In a robot's lift, a servo motor drives a ball screw through a toothed belt. This part holds the motor and lets the belt be tightened. Distances run from the screw's axis.

- It lies on a head plate that ends at 143 mm and has four M8 threads, at 95 and 127 mm, 42 mm either side.
- The motor hangs below, its shaft upward, at 202 mm. It has an 80 mm square flange, 8 mm thick, a 70 mm pilot and four M6 x 16 screws on a 90 mm circle.
- The motor must shift at least 3 mm either way.
- The belt pulls with up to 400 N, 37 mm above the head plate. The motor weighs 4 kg.
- Keep 50 mm round the screw's axis free.
- 200 a year.

The motor has to hang beyond the head plate and still slide, so I use one flat S235 plate, 177 x 120 x 10 mm. It lies on the head plate for 67 mm and carries the motor on the rest.

Four slots, 9 mm wide with 8 mm between their end centres, let it move 4 mm either way on its M8 screws. They point along the belt, so tightening doesn't turn the motor. A 70.4 mm hole clears the motor's pilot, with four M6 threads round it.

The belt's pull makes 400 N x 37 mm = 15 N m. The weakest section is beside the large hole, where about 50 mm of width is left: 15,000 / 830 = 18 MPa. The 10 mm thickness also takes all 8 mm of thread that the M6 screws offer. Laser cutting gives outline, slots and hole in one step; the threads are tapped in a jig.

CAD program (CadQuery, mm):

```python
"""Motor plate. The screw's axis is at x = 129, y = 0; z = 0 lies on the head plate, and z points up."""

import math
import cadquery as cq

CLEAR = {3: 3.4, 4: 4.5, 5: 5.5, 6: 6.6, 8: 9, 10: 11, 12: 13.5, 16: 17.5}  # ISO 273, medium


class COLUMN:
    side = 160


class CARRIAGE:
    t = 14


class BALL_SCREW:
    offset = 35


class SERVO:  # 80 mm servo flange
    pilot = 70
    pcd = 90


class MOTOR_PLATE:
    front = 205
    rear = 382
    half = 60
    t = 10
    screws = [(x, y) for x in (224, 256) for y in (-42, 42)]


class BELT:  # HTD 5M
    pitch = 5
    teeth = 113
    screw = 40
    motor = 24


CARRIAGE_X = COLUMN.side / 2 + CARRIAGE.t
SCREW_X = CARRIAGE_X + BALL_SCREW.offset


def pitch_radius(teeth):
    return teeth * BELT.pitch / (2 * math.pi)


def belt_layout():
    """The distance of the two pulleys that the belt's length gives, and the slant of its runs."""
    large, small = pitch_radius(BELT.screw), pitch_radius(BELT.motor)
    slant = 0
    for _ in range(6):
        distance = (BELT.teeth * BELT.pitch - large * (math.pi + 2 * slant) - small * (math.pi - 2 * slant)) / (2 * math.cos(slant))
        slant = math.asin((large - small) / distance)
    return distance, slant


BELT_SPAN, BELT_SLANT = belt_layout()
SERVO_X = SCREW_X + BELT_SPAN

p = MOTOR_PLATE
result = (
    cq.Workplane("XY", origin=(p.front, 0, 0))
    .box(p.rear - p.front, 2 * p.half, p.t, centered=(False, True, False))
    .faces(">Z").workplane(origin=(0, 0, 0))
    .pushPoints(p.screws)
    .slot2D(8 + CLEAR[8], CLEAR[8])  # to tighten the belt
    .cutThruAll()
    .faces(">Z").workplane(origin=(SERVO_X, 0, 0))
    .hole(SERVO.pilot + 0.4)
    .faces(">Z").workplane(origin=(SERVO_X, 0, 0))
    .polarArray(SERVO.pcd / 2, 45, 360, 4)
    .hole(6)
)
```
